This piece joins a robot's forearm tube to its elbow so that the two can be parted for service. Distances in mm from the joint's middle plane, positive toward the tube.
- Elbow: 14 radial V cavities from its Ø56.4 bore out to Ø72, flanks 30° to the face, bottoms at −1.4, face at 0.6. One cavity is 3 wider.
- Clamp: grips a Ø72 rim behind its edge at 2.3 on a 30° cone, down to a Ø65.4 neck, and reaches to 5.7.
- Rubber cover: leans on a flat face at 6, Ø95 outside.
- Tube: Ø75, its end at 25, bored Ø69 for 23, glued. Its keyway is in line with the wide cavity and takes a 3 mm pin at 28.
- Wires pass through the middle.
- Peak bending is 150 N m; 4,000 are needed yearly.

Everything but the teeth and the key pin's hole is round, so the piece is turned from 6061-T6, and then its teeth are milled and the hole is drilled and reamed.

The 14 teeth lie between Ø63 and Ø72 and run from −1 to 1. Their tips clear the cavities' bottoms by 0.4 mm, and their roots clear the elbow's face by 0.4 mm. Only the flanks touch, so the clamp pulls the joint tight without play. The wide tooth allows one angle only.

Behind the rim a 30° cone leads to the Ø65.4 neck. With the Ø59 bore the neck's wall is 3.2 mm, the thinnest section, and 150 N m puts about 16 MPa on it.

From the Ø95 face at 6 the outside flares down to the tube's Ø75 over a cone with rounded ends. A Ø68.94 spigot, 22 mm long, leaves 0.03 mm for glue. The key pin is pressed into a 2.98 mm hole through the spigot's wall, in line with the wide tooth.

CAD program (CadQuery, mm):

```python
"""Forearm tube end."""

from math import radians, tan
import cadquery as cq

BOND = 0.03
LEAD_IN = 0.5
BAND_WIDTH = 12
FLANK = tan(radians(30))
RIM_HALF = 2.3  # from the clamp's middle plane to the edge of either cone
TOOTH_HALF = 1
CAVITY_APEX = -1.4
TOOTH_ROOT = (TOOTH_HALF - CAVITY_APEX) / FLANK
KEY_TOOTH = 3  # one tooth is so much wider


class Narrow:
    """The clamped face between elbow and forearm."""
    skin, teeth = 47.5, 14
    rim, neck, ring = 36, 32.7, 31.5


DOWEL_SEAT = 2.98
FORE_R = 37.5
TUBE_SEAT = 3
FORE_FLARE = 25
SPIGOT = 22
KEY_PLACE = 3


def vee(c, k):
    """Tooth k of a clamped face as a prism along the radius; the mating cavity has the same flanks."""
    extra = KEY_TOOTH / 2 if k == 0 else 0
    apex = [(-extra, CAVITY_APEX), (extra, CAVITY_APEX)] if extra else [(0, CAVITY_APEX)]
    return (
        cq.Workplane("YZ", origin=(c.ring - 6, 0, 0))
        .polyline([*apex, (extra + TOOTH_ROOT, TOOTH_HALF), (-extra - TOOTH_ROOT, TOOTH_HALF)])
        .close()
        .extrude(c.rim - c.ring + 8)
        .rotate((0, 0, 0), (0, 0, 1), 360 * k / c.teeth)
    )


def tooth_gaps(c):
    gaps = (
        cq.Workplane("XY", origin=(0, 0, -TOOTH_HALF - 0.2))
        .circle(c.rim + 0.5)
        .circle(c.ring - 0.5)
        .extrude(2 * TOOTH_HALF + 0.2)
    )
    for k in range(c.teeth):
        gaps = gaps.cut(vee(c, k))
    return gaps


def cone_foot(c):
    return RIM_HALF + (c.rim - c.neck) * FLANK


c = Narrow
r = FORE_R
flare = FORE_FLARE
bore = r - 8
seat = r - TUBE_SEAT - BOND
tip = flare + SPIGOT

piece = (
    cq.Workplane("XZ")
    .polyline([
        (bore, TOOTH_HALF),
        # From the inside of the ring of teeth round to the neck.
        (c.ring, TOOTH_HALF),
        (c.ring, -TOOTH_HALF),
        (c.rim, -TOOTH_HALF),
        (c.rim, RIM_HALF),
        (c.neck, cone_foot(c)),
        # A flared tube end from its neck over the flare to the tip of the spigot.
        (c.neck, BAND_WIDTH / 2),
        (c.skin, BAND_WIDTH / 2),
        (c.skin, BAND_WIDTH / 2 + 2.5),
        (r, flare - 6),
        (r, flare),
        (seat, flare),
        (seat, tip),
        (bore, tip),
    ])
    .close()
    .revolve(360, (0, 0, 0), (0, 1, 0))
)

# Round the flare
piece = piece.edges(cq.selectors.NearestToPointSelector((0, 0, BAND_WIDTH / 2 + 2.5))).fillet(3)
piece = piece.edges(cq.selectors.NearestToPointSelector((0, 0, flare - 6))).fillet(12)

# Both ends of the bore, then the outside of the spigot's tip
piece = piece.edges(cq.selectors.RadiusNthSelector(0)).chamfer(LEAD_IN)
piece = piece.faces(">Z").edges(cq.selectors.RadiusNthSelector(1)).chamfer(LEAD_IN)

piece = piece.cut(tooth_gaps(c))

# A key pin leaves its spigot on +x, in line with the wide tooth.
key_hole = (
    cq.Workplane("YZ", origin=(seat + 1, 0, flare + KEY_PLACE))
    .circle(DOWEL_SEAT / 2)
    .extrude(-(r - TUBE_SEAT - bore + 2))
)

result = piece.cut(key_hole)
```
